You are designing the rear surround of a pool robot's filter bay. The owner sees it, opens the lid that closes on it, and lifts a filter basket out through it. Measure from the ground at mid-wheelbase: x forward, y left, z up, in mm.

The front cover begins at x = -12, and the tub's rim is at z = 82. Side frames stand at y = ±144 with 3.5 screws at x = -70 and -120, z = 128; wheel axles need the space below z = 116. The basket is 236 wide and reaches from x = -148 to -42.

The lid's lower edge runs from z = 135 at x = -158, through 161 at -82, to 166 at -12. In plan this edge lies at y = ±144 at x = -45, at ±132 at x = -124, and ends at x = -158. Its latch tongue, 73 wide at z = 118 and 104 at z = 138, leans out to x = -166.5. Two hooks at y = ±34 catch upward at z = 126.7, 1.2 ahead of x = -158.

Sun and chlorine; 20,000 yearly.

The piece is mostly a frame round a hole, so the hole and the latch decide it. I mould it in ASA, for the sun, with a 2.5 wall and a polished cavity from above.

The mouth is up to 263 wide and reaches back to x = -149, so the 236 basket comes straight up. Around it a seat follows the lid's edge in side view. At the rear corners it is sunk into the surface and follows the edge in plan too, with a few millimetres of room; farther forward it runs out to the sides.

At the rear a recess, wider at the top, takes the tongue and leaves room for a fingertip below it. In the recess stand two catches, each with a sloping lead above a window 9.2 wide. The window's roof is at z = 127, which gives the hooks 0.3 of play. A slide from behind forms both windows. A small lip between the catches backs the lid's rear wall.

The skirts carry the four screw holes and are cut away below z = 116 for the axles.

CAD program (CadQuery, mm):

```python
"""Rear shell."""

import math
import cadquery as cq

HULL_Y = 147  # the hull's side, next to the track
WALL = 2.5
SEAM_X = -12  # lid and rear shell end here, front shell and handle begin
SEAM = 0.5  # half the gap
REAR_SEAM_Z = 82
REAR_FENDER = [(-169.6, 60), (-169.3, 82), (-168, 100), (-164.5, 117), (-157, 135), (-147, 147), (-134, 154), (-115, 160), (-82, 165), (-45, 168), (10, 170)]
REAR_FACE_X = -166.5
REAR_FACE_Y = 132
SILL = [(-180, 127), (-158, 135), (-145, 143), (-122, 154), (-82, 161), (-45, 164), (10, 167)]
REAR_BLENDS = [(3, (-156, 146, 137))]
LID_POCKET = [(15, -166), (-45, -158), (-90, -144), (-125, -134.8), (-146.7, -118.6), (-156.8, -76), (-159.8, 0)]
MOUTH = [(15, -132), (-45, -131), (-88, -128), (-122, -123), (-141, -111), (-148, -74), (-149, 0)]
LATCH_RECESS = [(24, 99), (61, 148)]
RECESS_X = -152.5
CATCH_Y, CATCH_X, CATCH_Z = 34, -158, 127
SKIRT_CUT = [(-161, 60), (-158, 92), (-141, 116), (143, 116), (157, 96), (158, 60)]
SKIRT_SCREW_X, SKIRT_SCREW_Z = (-120, -70, 70, 120), 128


def slope(degrees):
    return math.tan(math.radians(degrees))


def both_sides(half):
    """A U-shaped run of points from its right half."""
    return [cq.Vector(*p) for p in half] + [cq.Vector(p[0], -p[1], *p[2:]) for p in half[-2::-1]]


def stations(points):
    """Spline parameters that follow the distances between the points."""
    run = [0]
    for a, b in zip(points, points[1:]):
        run.append(run[-1] + math.sqrt((b - a).Length))
    return run


def directions(points):
    """The way a run of points takes at each of them."""
    ways = [(b - a).normalized() for a, b in zip(points, points[1:])]
    return [a + b for a, b in zip(ways[:1] + ways, ways + ways[-1:])]


def under(line, inset=0, half=170, floor=40):
    """All that lies under a side line (x, z); inset moves the line square to itself, toward the inside of the hull."""
    points = [cq.Vector(*p) for p in line]
    moved = [p + cq.Vector(way.y, -way.x).normalized() * inset for p, way in zip(points, directions(points))]
    return (
        cq.Workplane("XZ", origin=(0, half, 0))
        .spline(moved, parameters=stations(points))
        .lineTo(moved[-1].x, floor)
        .lineTo(moved[0].x, floor)
        .close()
        .extrude(2 * half)
    )


def plan(half, inset=0, z0=120, z1=200, lean=0):
    """An upright prism on a U-shaped plan; its top is wider by the share lean."""
    low = both_sides([(x, y, z0) for x, y in half])
    high = both_sides([(x + (x - half[0][0]) * lean, y * (1 + lean), z1) for x, y in half])
    knots, last, wires = stations(high), len(low) - 1, []
    for ring in (low, high):
        moved = []
        for i, (point, along) in enumerate(zip(ring, directions(ring))):
            normal = (high[i] - low[i]).cross(along).normalized()
            level = cq.Vector(normal.x, normal.y, 0)
            step = level * (inset / level.dot(level))
            moved.append(point - cq.Vector(0 if i in (0, last) else step.x, step.y, 0))
        wires.append(cq.Wire.assembleEdges([cq.Edge.makeSpline(moved, parameters=knots), cq.Edge.makeLine(moved[-1], moved[0])]))
    return cq.Workplane(obj=cq.Solid.makeLoft(wires, True))


def prism(corners, a, b):
    """A polygon (x, z) run from a to b along y."""
    return cq.Workplane("XZ", origin=(0, b, 0)).polyline(corners).close().extrude(b - a)


def about(middle, size):
    return middle - size / 2, middle + size / 2


def mirrored(half):
    """A symmetric polygon (y, z) from its half."""
    return [*half, *((-y, z) for y, z in reversed(half))]


SIDES = (-1, 1)  # right, left
CLEAR = {2.9: 3.3, 3.5: 3.9, 4.2: 4.6}


def blended(body, *blends):
    """The body with some of its edges rounded; each blend is a radius and the middle of an edge, and of its mirror image."""
    for radius, (x, y, z) in blends:
        edges = [
            min(body.edges().vals(), key=lambda edge: (edge.positionAt(0.5) - cq.Vector(x, side * y, z)).Length)
            for side in SIDES
        ]
        body = body.newObject(edges).fillet(radius)
    return body


def flank_y(z):
    return HULL_Y + 0.5 - (z - 30) * slope(0.6)


def flanks(inset):
    """The room between the hull's two sides, which lean in by their draft."""
    corners = mirrored([(flank_y(z) - inset, z) for z in (30, 260)])
    return cq.Workplane("YZ", origin=(-200, 0, 0)).polyline(corners).close().extrude(400)


def latch_recess(inset):
    back = prism([(-200, 90), (RECESS_X - 0.5 + inset, 90), (RECESS_X + 0.3 + inset, 160), (-200, 160)], -90, 90)
    return (
        cq.Workplane("YZ", origin=(-190, 0, 0))
        .polyline(mirrored(LATCH_RECESS))
        .close()
        .offset2D(inset + 0.6, "intersection")
        .extrude(RECESS_X + 4 + 190, taper=1)
        .intersect(back)
    )


def rear_body(inset):
    pocket = plan(LID_POCKET, -inset, lean=0.006).cut(under(SILL, inset, 190))
    rear_face = prism(
        [(-195, 20), (REAR_FACE_X - 2.8 + inset, 20), (REAR_FACE_X + 3.1 + inset, 150), (-195, 150)],
        -REAR_FACE_Y - inset,
        REAR_FACE_Y + inset,
    )
    return (
        under(REAR_FENDER, inset)
        .intersect(flanks(inset))
        .cut(rear_face)
        .cut(pocket)
        .cut(latch_recess(inset))
    )


room = cq.Workplane(origin=(-200, 0, REAR_SEAM_Z)).box(
    SEAM_X - SEAM + 200, 340, 240 - REAR_SEAM_Z, centered=(False, True, False)
)
shell = (
    blended(rear_body(0), *REAR_BLENDS)
    .intersect(room)
    .cut(rear_body(WALL))
    .cut(plan(MOUTH))
)

for side in SIDES:
    # what is cut from the shells' skirts behind the wheels
    shell = shell.cut(prism(SKIRT_CUT, side * 139, side * 175))
    skirt_holes = (
        cq.Workplane("XZ", origin=(0, side * 150, 0))
        .pushPoints([(x, SKIRT_SCREW_Z) for x in SKIRT_SCREW_X if x < 0])
        .circle(CLEAR[3.5] / 2)
        .extrude(side * 10)
    )
    shell = shell.cut(skirt_holes)

for side in SIDES:  # catches: a sloping roof over a window
    shell = shell.union(
        prism(
            [(RECESS_X + 1, CATCH_Z + 8.5), (CATCH_X, CATCH_Z + 3), (CATCH_X, CATCH_Z - 11), (RECESS_X + 1, CATCH_Z - 13)],
            *about(side * CATCH_Y, 14),
        )
    )
catch_windows = (
    cq.Workplane("YZ", origin=(CATCH_X - 1, 0, CATCH_Z - 7.5 / 2))
    .pushPoints([(side * CATCH_Y, 0) for side in SIDES])
    .rect(9.2, 7.5)
    .extrude(RECESS_X - CATCH_X + 1, taper=0.6)
)
shell = shell.cut(catch_windows)

# lip against the lid's rear wall
lip = prism(
    [(RECESS_X + 1, 135.5), (RECESS_X - 1.7, 137), (RECESS_X - 1.7, 137.9), (RECESS_X + 1, 138.3)],
    *about(0, 2 * CATCH_Y),
)
result = shell.union(lip)
```
